- 1,000 a year, hidden inside the drive housing of a benchtop rotator.
- Carries the gearmotor, and through its shaft one end of the load; also steadies the housing.
- Datum: the plane where the housing's inner pads touch the bracket, at floor level, mid-width. x runs into the housing, z up.
- Gearmotor: behind the bracket, 6 mm shaft at z = 83 passing forward. M3 threads at y = ±9, z = 92 and 59. It hangs down to z = 8.
- Housing: four bought M3 standoffs, 4.2 mm across, pressed in on a 31 mm square about the shaft. The pads cover y = ±10.5 to ±20.5 from z = 62.5 to 102.5, so nothing else may stand proud there.
- Floor: 2 mm steel with M4 clearance holes at x = 16 and 34, y = ±14; M4 x 6 screws from below.
- Room at the floor: x up to 41, y = ±23.
- Loads: 10 N along x and 9 N down at the shaft, up to 0.9 N m.

One bend joins a face for the motor to a foot for the floor, so this is laser-cut steel, folded once and zinc-plated.

Threads settle the thickness. At 4 mm the foot gives an M4 screw nearly six turns, and a 6 mm screw through the 2 mm floor ends flush. The foot also stays 4 mm below the hanging motor. Stress is low: 10 N at 83 mm gives about 7 MPa.

The face is 42 mm wide and 104 mm high, which takes in the 31 mm square of standoffs. The foot is 40 mm long, inside the room allowed. The motor's four screws sit in 90 degree countersinks on the front face, because the upper two heads overlap the housing's pads and must lie flush. A 10 mm hole clears the shaft. The inside bend radius is 4 mm, equal to the sheet, and every hole stays clear of the bend. The free corners are rounded 4 mm.

CAD program (CadQuery, mm):

```python
"""Motor bracket."""

import cadquery as cq

BASE_TOP = 10
AXIS_Z = BASE_TOP + 83
M3_CLEAR = 3.4
CSK_D = 6.8
MOUNT_PITCH = 31
BRACKET_W, BRACKET_T, BRACKET_R, BRACKET_FOOT, BRACKET_BORE = 42, 4, 4, 40, 10
BRACKET_HOLES = [(x, y) for x in (16, BRACKET_FOOT - 6) for y in (-14, 14)]
STANDOFF_D = 4.2
MOTOR_HOLES = [(x, y) for x in (-9, 9) for y in (9, -24)]

bend, height = BRACKET_R + BRACKET_T, AXIS_Z - BASE_TOP
top = height + BRACKET_W / 2

# Section of bent sheet
bracket = (
    cq.Workplane("XZ")
    .moveTo(BRACKET_FOOT, 0)
    .lineTo(bend, 0)
    .tangentArcPoint((0, bend), relative=False)
    .lineTo(0, top)
    .lineTo(BRACKET_T, top)
    .lineTo(BRACKET_T, bend)
    .tangentArcPoint((bend, BRACKET_T), relative=False)
    .lineTo(BRACKET_FOOT, BRACKET_T)
    .close()
    .extrude(BRACKET_W / 2, both=True)
    .edges("(|X and >Z) or (|Z and >X)")
    .fillet(BRACKET_R)
)

# Foot holes
bracket = (
    bracket.copyWorkplane(cq.Workplane("XY", origin=(0, 0, BRACKET_T)))
    .pushPoints(BRACKET_HOLES)
    .hole(4)
)

# Holes of the upright, seen from its front face, where the countersinks open
motor_face = cq.Plane(origin=(0, 0, height), xDir=(0, -1, 0), normal=(-1, 0, 0))
result = (
    bracket.copyWorkplane(cq.Workplane(motor_face))
    .pushPoints([(0, 0)])
    .hole(BRACKET_BORE)
    .rarray(MOUNT_PITCH, MOUNT_PITCH, 2, 2)
    .hole(STANDOFF_D)
    .pushPoints(MOTOR_HOLES)
    .cskHole(M3_CLEAR, CSK_D, 90)
)
```
